Floor of a small fighting robot's body. Datum: middle of the wheel axis, y to the rear, millimetres. The top face lies 17.5 above the ground.

- Two side walls stand on it, centred on x = ±32, with tabs 7.6 × 2.5 at y = -3 and -30, and captive M3 nuts at y = 17.
- An upright motor passes through at y = -50: 18.6 across x, 20.2 along y, with two leads ahead of it. Plates against its sides, inner faces at x = ±9.4, have tabs 13.1 × 2.5 at y = -50 and M3 nuts at (±10.65, -33.5).
- A motor guard hangs below on those nuts and on M3 screws at (±17.2, -50).
- Fork plates fill x = 31 to 36 each side, slide on from the front and stop at y = -80. The inner ones have a 0.5 high barb at y = -63 to -66.4.
- Castor: M2 holes 15.5 apart at y = -88.4.
- Bumpers, 10 across, at (±17.15, 28.6).
- Tyres begin at x = ±56.
- Ramming: 20 N rearward on a fork.
- 5,000 a year, indoors.

Nearly everything here is a hole or a slot in one plane, so I laser-cut the plate from 2.5 mm plywood with the face grain fore and aft, in line with ramming.

It is 104 mm wide, 4 mm clear of each tyre. The front corners are cut back 31 mm. A tail 50 mm wide runs to y = 35, because the bumpers' rims reach y = 33.6.

The fork slots end at y = -80 and take the ramming load: 20 N on 2.5 × 2.5 mm is 3.2 MPa. Behind each slot an opening of 3.1 × 3.6 mm lets the barb rise and hold.

The motor window is 19.2 mm wide, with a wider mouth of 23 × 4 mm at its front for the leads. It widens to 24.2 mm at y = -50 for the side plates' tabs. Wall slots are 7.7 × 2.7 mm, loose enough for this plate to go on to the standing walls and come off for service; the screws hold it.

CAD program (CadQuery, mm):

```python
"""Bottom plate. Origin on its underside, straight below the middle of the wheel axis."""

import cadquery as cq

PLY = 2.5  # basswood model plywood, 2.4 to 2.6
PLAY = 0.2  # no joint grips on the sheet's thickness
SLOT = PLY + PLAY
LEAD_IN = 0.5  # chamfer at the mouth of a fork's own slot; the barb begins ahead of it
SMALL_HOLE_D = 2.1  # for M2
BOLT_HOLE_D = 3.2  # for M3
GEARBOX_T = 18.8
PLATE_W = 104
PLATE_REAR = 29.5
PLATE_CORNER_R = 2.5
BOTTOM_FRONT = -98.5
BOTTOM_CHAMFER = 31
WALL_X = 32  # middle of a motor wall
WALL_TAB = 7.5
BOTTOM_TABS_Y = (-3, -30)
WALL_SCREW_Y = 17  # a screw from below draws the bottom plate on to each wall
WALL_SCREWS = [(side * WALL_X, WALL_SCREW_Y) for side in (-1, 1)]
PIVOT_Y = -50
CHEEK_X = GEARBOX_T / 2
CHEEK_TAB = 13
CHEEK_SCREW_Y = -33.5
NOTCH_REAR = -38.5
MOTOR_WINDOW_FRONT = -66
MOTOR_WINDOW_MOUTH = (23, 4)  # the leads rise here
TAIL_W = 50  # the plate reaches out under the bumpers
TAIL_REAR = 35
BELLY_SCREW_X = 17.2
BELLY_SCREWS = [(side * x, y) for x, y in ((BELLY_SCREW_X, PIVOT_Y), (CHEEK_X + PLY / 2, CHEEK_SCREW_Y)) for side in (-1, 1)]
FORK_X = 31  # inner face of an inner fork
FORK_REAR = 62
BOTTOM_LAP = 80
CATCH_L = 4
CATCH_HOLE = (PLY + 0.6, 3.6)  # in the bottom plate; it ends just past the barb
CASTOR_Y = -88.4
CASTOR_PITCH = 15.5


def plate_outline(front, corner):
    """Round corners at the rear, long chamfers at the front."""
    half = PLATE_W / 2
    points = [(-half, PLATE_REAR), (-half, front + corner), (corner - half, front), (half - corner, front), (half, front + corner), (half, PLATE_REAR)]
    return cq.Sketch().polygon(points + points[:1]).vertices().fillet(PLATE_CORNER_R).reset()


tail = (
    cq.Workplane("XY")
    .moveTo(0, PLATE_REAR)
    .rect(TAIL_W, 2 * (TAIL_REAR - PLATE_REAR))
    .extrude(PLY)
    .edges("|Z")
    .fillet(PLATE_CORNER_R)
)

catch_y = -FORK_REAR - LEAD_IN - CATCH_L - PLAY / 2 + CATCH_HOLE[1] / 2

plate = (
    cq.Workplane("XY")
    .placeSketch(plate_outline(BOTTOM_FRONT, BOTTOM_CHAMFER))
    .extrude(PLY)
    .union(tail)
    # the axe motor and its leads reach through here into the guard
    .pushPoints([(0, (MOTOR_WINDOW_FRONT + NOTCH_REAR) / 2)])
    .rect(2 * (CHEEK_X + PLAY), NOTCH_REAR - MOTOR_WINDOW_FRONT)
    .cutBlind(PLY)
    .pushPoints([(0, MOTOR_WINDOW_FRONT + MOTOR_WINDOW_MOUTH[1] / 2)])
    .rect(*MOTOR_WINDOW_MOUTH)
    .cutBlind(PLY)
    # for the cheeks' tabs
    .pushPoints([(0, PIVOT_Y)])
    .rect(2 * (CHEEK_X + SLOT), CHEEK_TAB + PLAY)
    .cutBlind(PLY)
    .pushPoints([(side * (FORK_X + PLY), -BOTTOM_LAP - BOTTOM_CHAMFER / 2) for side in (-1, 1)])
    .rect(2 * SLOT, BOTTOM_CHAMFER)
    .cutBlind(PLY)
    # for a fork's barb
    .pushPoints([(side * (FORK_X + PLY / 2), catch_y) for side in (-1, 1)])
    .rect(*CATCH_HOLE)
    .cutBlind(PLY)
    .pushPoints([(side * WALL_X, y) for side in (-1, 1) for y in BOTTOM_TABS_Y])
    .rect(SLOT, WALL_TAB + PLAY)
    .cutBlind(PLY)
    .pushPoints(WALL_SCREWS + BELLY_SCREWS)
    .circle(BOLT_HOLE_D / 2)
    .cutBlind(PLY)
    .pushPoints([(side * CASTOR_PITCH / 2, CASTOR_Y) for side in (-1, 1)])
    .circle(SMALL_HOLE_D / 2)
    .cutBlind(PLY)
)

result = plate
```
